A servo motor's encoder needs a lid that keeps water out (IP65) and carries the feedback cable's outlet. Datum: joint face z = 0, the lid extending toward −z; y is up.

- Rear shield: spigot 54.97 × 3 with a 53 × 1 O-ring; M2 threads, 5.2 deep, at (±27.4, ±17.4)
- Inside: encoder 36.8 across, ending at z = −18.3; a wire guard 52.6 across at z = −9
- Cable outlet: base 15 × 27.6, centred at z = −13, on a flat 29.8 above the axis, which its foam gasket seals. Its two M2 screws stand outside the gasket at x = ±11.2, z = −16 and enter 3.35. A plug of 9.6 × 2.8 must pass down at z = −15.7.
- The motor's outline is 59.6 square, with corner channels whose walls lie 20.2 from the middle planes and meet in a 4.5 radius; length is free to z = −30.

It comes off whenever the encoder is serviced. Surroundings reach about 95 °C. 12,000 a year.

A cup with ears and a pad suits die casting in A380, parted at the rim. The rim, register, pad, slot and holes are machined; the rest stays as cast.

The register is turned to 55 H8, 3.4 deep, and closes on the spigot's O-ring. Behind it the cast bore narrows with draft but still clears the wire guard. The end wall is 2 mm, its inside at z = −19, 0.7 behind the encoder. That makes the cover 21 long.

Two ears, 4 mm thick, reach out within the motor's square and take two screws each. An M2 × 8 then has 4 mm in the shield.

On top, a pad is milled flat at 29.8 for the outlet. The slot in it is 11.2 × 3.5, just enough for the plug's corners. The outlet's threads are tapped 4 deep in blind holes drilled 4.6 deep, so no water path runs along the screws.

CAD program (build123d, mm):

```python
"""Encoder cover. Its own z = 0 is the joint face; COVER_Z and the outlet's stations are counted from the motor's mounting face, 77 further forward."""

import math
from functools import cache
from build123d import *

FLANGE = 60
BODY = 59.6
CHANNEL = 20.2  # from the middle planes to the walls of the corner channels
BODY_EDGE_R = 2
FRONT_L = 12
HOUSING_L = 55
REAR_L = 10
COVER_L = 21
HOUSING_Z = -FRONT_L - HOUSING_L
COVER_Z = HOUSING_Z - REAR_L
COVER_D = 58
COVER_WALL = 2
COVER_EDGE_R, COVER_BLEND_R = 1, 1.5
EAR_T = 4
EAR_X, EAR_Y = 27.4, 17.4
PAD_W = 28
STOCK = 0.5  # on faces that are machined
DRAFT = 1
THREADS = {2: (0.4, 1.6, 2.4), 3: (0.5, 2.5, 3.4), 4: (0.7, 3.3, 4.5)}
TAP_DEPTH = {2: 5.2, 3: 6, 4: 8}
DRILL_DEPTH = {2: 6.5, 3: 7.5, 4: 11}
OUTLET_TAP_DEPTH, OUTLET_DRILL_DEPTH = 4, 4.6  # blind, as they lie outside the outlet's gasket
REGISTER_D = 55
SPIGOT_H = 3
SLOT_W = 3.5  # of the slot, which passes the encoder's plug
SIGNAL_OUTLET = dict(z=-90, length=15, width=27.6, height=9.3, cut=(6.8, 8.1), end_r=4, back=0, screw=(-3, 11.2), recess=4.6, cable=(4.8, -8.92, 4.3), heading=-40,
                     slot=(-92.7, 11.2), wires=3)
SLOT_DEPTH = 5.6
DOWN = (Align.CENTER, Align.CENTER, Align.MAX)


def slope(degrees):
    return math.tan(math.radians(degrees))


def four(x, y):
    return [(x, y), (-x, y), (-x, -y), (x, -y)]


def outline(points, plane=Plane.XY):
    """A closed sketch through the points; a third number rounds that corner."""
    with BuildSketch(plane) as sketch:
        Polygon(*[p[:2] for p in points], align=None)
        for p in points:
            if len(p) > 2:
                fillet(sketch.vertices().sort_by_distance((p[0], p[1], 0))[0], p[2])
    return sketch.sketch


def drafted(sketch, start, end, degrees):
    """A prism on the sketch from the level start to the level end, its sides leaning inward."""
    neutral = Plane((0, 0, start), z_dir=(0, 0, end - start))
    blocks = [Solid.extrude(face.moved(Pos(Z=start)), (0, 0, end - start)) for face in sketch.faces()]
    return Compound([block.draft([face for face in block.faces() if abs(face.normal_at().Z) < 0.5], neutral, degrees) for block in blocks])


def half_section(points):
    """The sketch (radius, z) of a piece or a cut that is revolved about z."""
    return outline(points, Plane.XZ)


def tapped_hole(size, tapped, drilled):
    """The section of a tapped hole that goes down from z = 0: blind with its drill's point, or through if it is tapped as deep as it is drilled."""
    core = THREADS[size][1] / 2
    tip = [(core, -tapped), (core, -drilled), (0, -drilled - core / slope(59))] if drilled > tapped else [(0, -tapped)]
    return half_section([(0, 0), (size / 2, 0), (size / 2, -tapped), *tip])


@cache
def tap(size, tapped=None, drilled=None):
    with BuildPart() as hole:
        revolve(tapped_hole(size, tapped or TAP_DEPTH[size], drilled or tapped or DRILL_DEPTH[size]), Axis.Z)
    return hole.part


EAR_HOLES = four(EAR_X, EAR_Y)


def outlet_screws(outlet):
    """Where an outlet's screws enter the casting under it: (across, station)."""
    along, across = outlet["screw"]
    return [(side * across, outlet["z"] + along) for side in (-1, 1)]


def wire_slot(outlet, z):
    """The slot that is milled under an outlet, in a casting whose origin is at the station z."""
    station, length = outlet["slot"]
    with BuildPart() as slot:
        with BuildSketch(Plane((0, BODY / 2, station - z), x_dir=(1, 0, 0), z_dir=(0, 1, 0))):
            SlotOverall(length, SLOT_W)
        extrude(amount=-SLOT_DEPTH)
    return slot.part


@cache
def encoder_cover_casting():
    """As it leaves the die, which parts at the rim."""
    inside = REGISTER_D / 2 - STOCK
    with BuildPart() as casting:
        with BuildSketch(mode=Mode.PRIVATE) as cup:
            Circle(COVER_D / 2)
            Rectangle(PAD_W + 0.6, BODY / 2 + STOCK + 0.3, align=(Align.CENTER, Align.MIN))
            fillet(cup.vertices().group_by(Axis.Y)[-2], COVER_BLEND_R)
        add(drafted(cup.sketch, STOCK, -COVER_L, 1.2 * DRAFT))
        fillet(casting.faces().sort_by(Axis.Z)[0].edges(), COVER_EDGE_R)
        with BuildSketch(mode=Mode.PRIVATE) as ears:
            shrink = 2 * (REAR_L + STOCK) * slope(DRAFT)
            RectangleRounded(BODY - shrink, 2 * CHANNEL - shrink, BODY_EDGE_R)
        add(drafted(ears.sketch, STOCK, -EAR_T, 1.5 * DRAFT))
        fillet([casting.edges().sort_by_distance((*corner, -EAR_T / 2))[0] for corner in four(math.sqrt((COVER_D / 2) ** 2 - CHANNEL**2), CHANNEL)], COVER_BLEND_R)
        floor = COVER_WALL - COVER_L
        revolve(half_section([(0, STOCK), (inside + 0.1, STOCK), (inside + 0.1 + floor * slope(2.2), floor, 1.5), (0, floor)]), Axis.Z, mode=Mode.SUBTRACT)
    return casting.part


def cover_register():
    r = REGISTER_D / 2
    return [(r + 0.4, 0), (r, -0.4), (r, -SPIGOT_H - 0.4), (r - 1.5, -SPIGOT_H - 0.4)]


@cache
def make_encoder_cover():
    register = cover_register()
    with BuildPart() as cover:
        add(encoder_cover_casting())
        revolve(half_section([(0, 1), (FLANGE, 1), (FLANGE, 0), *register, (0, register[-1][1])]), Axis.Z, mode=Mode.SUBTRACT)
        with Locations((0, BODY / 2 + 1, -COVER_L / 2)):
            Box(BODY, 2, 2 * COVER_L, mode=Mode.SUBTRACT)  # the outlet's seat
        with Locations(*EAR_HOLES):
            Cylinder(THREADS[2][2] / 2, EAR_T, align=DOWN, mode=Mode.SUBTRACT)
        with Locations(*[Location((x, BODY / 2, z - COVER_Z), (-90, 0, 0)) for x, z in outlet_screws(SIGNAL_OUTLET)]):
            add(tap(2, OUTLET_TAP_DEPTH, OUTLET_DRILL_DEPTH), mode=Mode.SUBTRACT)
        add(wire_slot(SIGNAL_OUTLET, COVER_Z), mode=Mode.SUBTRACT)
    return cover.part


result = make_encoder_cover()
```
